This part connects a rehabilitation glove's air hose to its pump unit. A patient plugs it in with one hand, and a hard tug must free it before the unit falls off the table.

- Hose: polyurethane, 6 mm outside, 4 mm bore, pushed on.
- Pump unit: about 850 g, standing loose on four small feet.
- Socket, of acetal, measured from its mouth: four sprung fingers, 7.7 mm inside, 7 mm long, 16 N/mm each. Their beads narrow to 6.9 mm between 0.9 and 1.4 mm deep, with 30° flanks behind. A smooth 6 mm bore runs from 9 to 18.2 mm.
- Seal by an O-ring 4.4 x 1 mm, from -75 to +130 kPa.
- Insertion and release at 20 to 35 N.
- Air passage at least 1.8 mm.
- Two years of daily use, no grease.
- Volume: 20,000 a year.

Acetal moulds crisply, so snap groove, seal seat, grip and barb come in one shot. The socket is acetal too, and like on like rubs harder and may squeak. But the beads slide only about 6 m in two years of daily use, which wears them little even without grease.

The shank is 7.5 mm with a 6.7 mm groove at the mouth. Each bead must spread by 0.3 mm to pass the shank: 4 x 0.3 x 16 = 19 N radially. Over 30° flanks, with a friction of 0.3 for acetal on acetal, that is about 20 N, and the O-ring's drag of some 10 N brings it to roughly 30 N.

The loose pump unit can't stand against that. It weighs 8.3 N, and slides at no more than that even if its feet grip with a friction of 1. So one hand pushes it away before the plug snaps in, and a steady pull drags it off the table with the plug still caught. A weaker catch doesn't help, as the O-ring alone drags more than the unit holds. The pump unit's designer is therefore asked for a screw clamp to the table's edge, fixed under the unit's front, clear of the plug at the back. It must hold 50 N both ways along the plug, against the 35 N at which the plug must have let go. The plug sits 23 mm above the table, so the clamp must also keep the unit from tipping, with 50 x 0.023 = 1.2 N m. It also sits 59 mm to one side of the unit's middle, so the clamp must keep the unit from turning on the table too, with 50 x 0.059 = 3 N m. Then one hand can push the plug home, and a tug frees it while the unit stays put. This holds only with the clamp tightened, so the unit's instructions must ask for that before the plug goes in. The unit still lacks this clamp. Until it has one, plugging with one hand and release before a fall both fail, so the plug must not be made before then.

The O-ring sits 12 mm in, on a 4.4 mm seat. The socket's bore leaves 0.8 mm for the 1 mm cord, a squeeze of 20%. The nose is 5.8 mm, guided with 0.1 mm a side, and stops 0.7 mm before the bore's end.

The grip is 10 mm across and 12 mm long, ribbed for weak fingers. The hose spigot's barb is 4.8 mm, with a nose of 3.6 mm that enters the 4 mm bore easily. Two core pins meet inside and form the passage, 2.3 mm at the ends and 2 mm at its narrowest.

The model, in CadQuery:

```python
"""Hose plug. Toward +z a shank with the catch's groove and a nose with the O-ring's; toward -z a ribbed grip and the spigot for the hose."""

import math
import cadquery as cq

HOSE = (6, 4)
SPIGOT_L, SPIGOT_BARB, SPIGOT_NOSE, SPIGOT_LEAD = 6, 0.2, 0.8, 0.2  # its nose tapers to SPIGOT_LEAD a side under the tube's bore
PLUG_GRIP_D, PLUG_GRIP_L, PLUG_NOSE_D, PLUG_NOSE_L = 10, 12, 5.8, 17.5
PLUG_SHANK_D = 7.5
PLUG_SHANK_L = 7
PLUG_CATCH = 0.3
PLUG_GROOVE_L = 1.4
PLUG_FLANK = 30
ORING_D = 4.4
ORING_AT = 12


def turned(*profile):
    """A round piece from its half section, as (radius, z)."""
    return cq.Workplane("XZ").polyline(profile).close().revolve(360, (0, 0, 0), (0, 1, 0))


def spigot_bore(tube):
    return tube[1] / 2 - 0.75


def spigot(tube):
    """Outside of the barbed spigot that a tube is pushed on, as (radius, distance from its root)."""
    r = tube[1] / 2
    return [(r + SPIGOT_BARB, 0), (r + SPIGOT_BARB, SPIGOT_L / 2), (r + 2 * SPIGOT_BARB, SPIGOT_L / 2), (r + SPIGOT_BARB, SPIGOT_L - SPIGOT_NOSE), (r - SPIGOT_LEAD, SPIGOT_L)]


bore, r, nose, seat = spigot_bore(HOSE), PLUG_GRIP_D / 2, PLUG_NOSE_D / 2, ORING_D / 2
shank, groove = PLUG_SHANK_D / 2, PLUG_SHANK_D / 2 - PLUG_CATCH - 0.1
ribs = [p for k in (2, 1, 0) for p in ((r, -4.5 * k - 3), (r, -4.5 * k), (r - 1.6, -4.5 * k), (r - 1.6, -4.5 * k + 1.5))][:-2]

result = turned((bore - 0.1, -PLUG_GRIP_L - SPIGOT_L), *[(x, -PLUG_GRIP_L - z) for x, z in spigot(HOSE)[::-1]], *ribs,
              (groove, 0), (groove, PLUG_GROOVE_L), (shank, PLUG_GROOVE_L + (shank - groove) / math.tan(math.radians(PLUG_FLANK))), (shank, PLUG_SHANK_L - 1.8), (nose, PLUG_SHANK_L),
              (nose, ORING_AT - 0.7), (seat, ORING_AT - 0.7), (seat, ORING_AT + 0.7), (nose, ORING_AT + 0.7),
              (nose, PLUG_NOSE_L - 0.6), (nose - 0.6, PLUG_NOSE_L), (bore - 0.1, PLUG_NOSE_L), (bore - 0.25, -3))
```
